Two battery packs slide side by side into a drone's body from behind and plug in at their front ends. This part keeps them in place, holds their sockets, and carries the power board above them.

Datum: floor's top, centre line, front end of the packs; x forward.

1. Packs: 193 long, 66 wide, 77 high, 1.95 kg each, centred on y ±33.3, resting on foam at z 10.
2. Sockets: flange 56 x 20 x 5, its back at x 5, centred on y ±33.3, z 68.5; M3 screws 22 either side; a 30 x 12 tail runs forward.
3. Board: six M3 standoffs at x -144 and -43, y -53, 0 and 53.
4. Floor screws: M3 at x -140 and -60, y ±78.
5. Room: y ±86 at the floor, z 143 at most.
6. At full thrust, without the hose, a pack pulls with 73 N. The floor takes it downward, and the battery door rearward, by a pad that bears on the packs' handles; take it in every other direction.

Yearly need: 120.

Guiding, holding down, stopping and carrying can all be done by one folded hat, so I cut it from 1.5 mm 5052 and bend it. There are no joints to line up, and the sockets stay true to the walls that guide the packs.

The walls stand 134 mm apart inside, which leaves 0.7 mm beside each pack. The roof's underside is 1.4 mm over the packs, room for a squeezed foam strip that holds them down.

The front wall hangs from the roof and reaches down only to just below the sockets. Its back lies at x 5, so the socket flanges fill the gap to the packs. Two openings, 0.6 mm over the tails' size, let the cables out forward.

Feet out to y ±85 take the floor screws in clinch nuts, since the screws come from below. The standoffs are clinched into the roof. Windows in roof and sides take out mass and leave broad strips round the standoffs. At the front the sides slope up to the sockets' height.

The model, in build123d:

```python
"""Battery cage. A hat over both packs, whose front carries their sockets; the power board stands on it.

Drawn from the middle of the body and the floor's underside: the brief's datum lies at x 28, z 1.5 here.
"""

from build123d import *

SIDES = (-1, 1)
CLEAR = {3: 3.4, 4: 4.5, 5: 5.5, 6: 6.6}
CLINCH = {3: (4.2, 6.3, 1.5), 4: (5.4, 7.9, 2.0)}  # self-clinching nut: shank, body, height
SHEET = 1.5
FLANGE_R = 1.5
BEND = SHEET + FLANGE_R
FOAM_SET = 1.4
PACK = (193, 66, 77)  # 12-cell 8 Ah pack
PACK_FRONT, PACK_Y, PAD_T = 28, PACK[1] / 2 + 0.3, 10
PACK_Z = SHEET + PAD_T
DOCK_Z = 70
DOCK_FLANGE = (56, 20, 5)
DOCK_TAIL = (30, 12, 10)
DOCK_SCREWS = [(s * 22, 0) for s in SIDES]
CAGE_HALF, CAGE_REAR, CAGE_FRONT, CAGE_FOOT, CAGE_FOOT_END = 67, -128, PACK_FRONT + DOCK_FLANGE[2], 18, 2
CAGE_TOP = PACK_Z + PACK[2] + FOAM_SET + SHEET
CAGE_SCREWS = [(x, s * 78) for x in (-112, -32) for s in SIDES]
BOARD_X = -58
BOARD_SCREWS = [(x, y) for x in (-58, 43) for y in (-53, 0, 53)]


def outline(corners):
    """A closed outline through corners (a, b) or (a, b, radius)."""
    with BuildSketch() as sketch:
        Polygon(*[c[:2] for c in corners], align=None)
        for a, b, *radius in corners:
            if radius:
                fillet(sketch.vertices().sort_by_distance((a, b, 0))[0], radius[0])
    return sketch.sketch


def mirrored(half):
    """The corners of a whole outline from those of its half at +b."""
    return half + [(c[0], -c[1], *c[2:]) for c in reversed(half)]


def discs(points, diameter):
    with BuildSketch() as sketch:
        with Locations(*points):
            Circle(diameter / 2)
    return sketch.sketch


def panel(width, height, radius=0, centre=(0, 0)):
    with BuildSketch() as sketch:
        with Locations(centre):
            RectangleRounded(width, height, radius) if radius else Rectangle(width, height)
    return sketch.sketch


def pad(sketch, plane, start, end, mode=Mode.ADD):
    """Extrudes a sketch between two heights over a plane."""
    extrude(plane.offset(start) * sketch, end - start, dir=plane.z_dir, mode=mode)


def cut(sketch, plane, start, end):
    pad(sketch, plane, start, end, Mode.SUBTRACT)


def bend(start, end, first, second, radius=FLANGE_R, thickness=SHEET):
    """A right-angle bend about the line from start to end, between two radial directions."""
    with BuildSketch(Plane(start, x_dir=first, z_dir=Vector(first).cross(Vector(second)))) as quarter:
        Circle(radius + thickness)
        Circle(radius, mode=Mode.SUBTRACT)
        Rectangle(20, 20, align=Align.MIN, mode=Mode.INTERSECT)
    run = Vector(end) - Vector(start)
    extrude(quarter.sketch, run.length, dir=run.normalized())


FLAT, END = Plane.XY, Plane.YZ  # sketches in (x, y) and in (y, z)
SIDE = Plane.XZ  # sketches in (x, z); heights over it run to -y
X, Y, Z = Vector(1, 0, 0), Vector(0, 1, 0), Vector(0, 0, 1)
DOCKS = [(s * PACK_Y, DOCK_Z) for s in SIDES]
STANDOFFS = [(BOARD_X + x, y) for x, y in BOARD_SCREWS]

side, top, low = CAGE_HALF - FLANGE_R, CAGE_TOP - BEND, SHEET + BEND
front, stop, foot, heel = CAGE_FRONT - FLANGE_R, CAGE_HALF - 4, CAGE_HALF + BEND, DOCK_Z - DOCK_FLANGE[1] / 2 - 2
with BuildPart() as cage:
    pad(outline(mirrored([(CAGE_REAR, side), (front, side)])), FLAT, CAGE_TOP - SHEET, CAGE_TOP)
    for s in SIDES:
        bend((CAGE_REAR, s * side, top), (front - 4, s * side, top), Z, s * Y)
        pad(outline([(CAGE_REAR, low), (CAGE_FOOT_END, low), (front - 4, heel), (front - 4, top), (CAGE_REAR, top)]), SIDE, -s * CAGE_HALF, -s * (CAGE_HALF + SHEET))
        bend((CAGE_REAR, s * foot, low), (CAGE_FOOT_END, s * foot, low), -s * Y, -Z)
        edge = s * (CAGE_HALF + CAGE_FOOT)
        pad(outline([(CAGE_REAR, s * foot), (CAGE_FOOT_END, s * foot), (CAGE_FOOT_END, edge, 2), (CAGE_REAR, edge, 2)]), FLAT, SHEET, 2 * SHEET)
    bend((front, -stop, top), (front, stop, top), Z, X)
    pad(outline([(-stop, top), (stop, top), (stop, heel, 4), (-stop, heel, 4)]), END, CAGE_FRONT, CAGE_FRONT + SHEET)
    for y, z in DOCKS:
        cut(panel(DOCK_TAIL[0] + 0.6, DOCK_TAIL[1] + 0.6, 2, (y, z)), END, CAGE_FRONT, CAGE_FRONT + SHEET)
        cut(discs([(y + a, z + b) for a, b in DOCK_SCREWS], CLEAR[3]), END, CAGE_FRONT, CAGE_FRONT + SHEET)
    cut(discs(CAGE_SCREWS, CLINCH[3][0]), FLAT, 0, low)
    cut(discs(STANDOFFS, CLINCH[3][0]), FLAT, top, CAGE_TOP)
    cut(panel(78, 104, 12, (BOARD_X - 7, 0)), FLAT, top, CAGE_TOP)
    for x in (-92, -32):
        cut(panel(48, 56, 12, (x, CAGE_TOP / 2)), SIDE, -foot, foot)

result = cage.part
```
